A small solenoid valve rides beside the column of a liquid handler, next to the motor that lifts the probe. This bracket carries the valve and covers the motor.

Datum: the motor's axis at its outer end. "Inward" is toward the column.
- Motor: 56.4 mm square, 41 mm long, its inner end on the column's side. Two M3 threads, 6 mm deep, in the outer end, 16 mm above and below the axis.
- Cover its top, front and outer end. Its lead leaves underneath.
- Valve: 24 mm diameter, 68 mm long, 90 g, upright. Its mounting flat faces back, 50 mm ahead of the axis, with M3 threads 27 mm inward, at 6 mm above and 16 mm below the axis.
- Its three tube nuts, 11 mm across, sit 35 mm below the axis and point inward, ahead and outward. They are turned by hand, so nothing may crowd them.
- The column's front is 40 mm ahead of the axis.
- 5 to 40 °C, wiped with 70% ethanol.
- 300 a year.

Three flat faces cover what has to be covered, so I fold them from one 1.5 mm steel blank. The front plate is the middle. One leg folds back across the motor's outer end and the other over its top. They do not meet at the corner, so nothing needs welding, and the underside stays open for the lead.

Both legs run 78 mm back from the front plate's face, which takes them to the motor's rear edge. The top leg clears the motor by 1.3 mm and the column by 1 mm.

The front plate holds the valve's flat 10 mm ahead of the column's front, leaving finger room round the nuts. The valve's centre is then 61 mm ahead of the motor's screws: 0.88 N x 61 = 54 N mm. The end leg stands on edge to that load, 54 mm high, and its two screws, 32 mm apart, resist it with 54 / 32 = 1.7 N each.

Powder coating protects the steel from wiping.

The model, in OpenSCAD:

```openscad
// Valve bracket. It covers the motor, and holds the valve 10 mm ahead of the column's front.
// The origin is on the front plate's front face, 50 mm straight ahead of the motor's axis at its outer end.
// x points ahead, y outward and z up. BRACKET_X and BELT_X place that face and the motor's axis from the column's middle.

$fn = 96;
eps = 0.01;

CLEAR = 3.4;  // M3
BELT_X = -4;
THIN = 1.5;
BRACKET_X = 46;


module hole(d, h) {
    translate([0, 0, -eps]) cylinder(d = d, h = h + 2 * eps);
}

function arc(r, centre, from, to, n = $fn / 4) =
    [for (i = [0:n]) let (a = from + (to - from) * i / n) centre + r * [cos(a), sin(a)]];

// A right-angled bend of inside radius t and its leg; the origin is the middle of the outer mould line.
// The leg runs along y, with its outer face at x = 0.
module flange(width, leg, t) {
    centre = [-2 * t, 2 * t];
    linear_extrude(width, center = true)
        polygon(concat(
            [[-2 * t - eps, t], [-2 * t - eps, 0]],
            arc(2 * t, centre, -90, 0),
            [[0, leg], [-t, leg]],
            arc(t, centre, 0, -90)
        ));
}


difference() {
    union() {
        translate([-THIN, -40, -27]) cube([THIN, 40 - THIN, 55]);
        translate([0, THIN, 0]) rotate([0, 0, 90]) flange(54, 78, THIN);
        translate([0, -21, 28 + 2 * THIN]) rotate([90, 0, 0]) rotate([0, 0, 90]) flange(38, 78, THIN);
    }

    // Bracket screws
    for (z = [-16, 16])
        translate([BELT_X - BRACKET_X, 0, z]) rotate([-90, 0, 0]) hole(CLEAR, THIN);

    // Solenoid screws
    for (z = [-16, 6])
        translate([0, -27, z]) rotate([0, -90, 0]) hole(CLEAR, THIN);
}
```
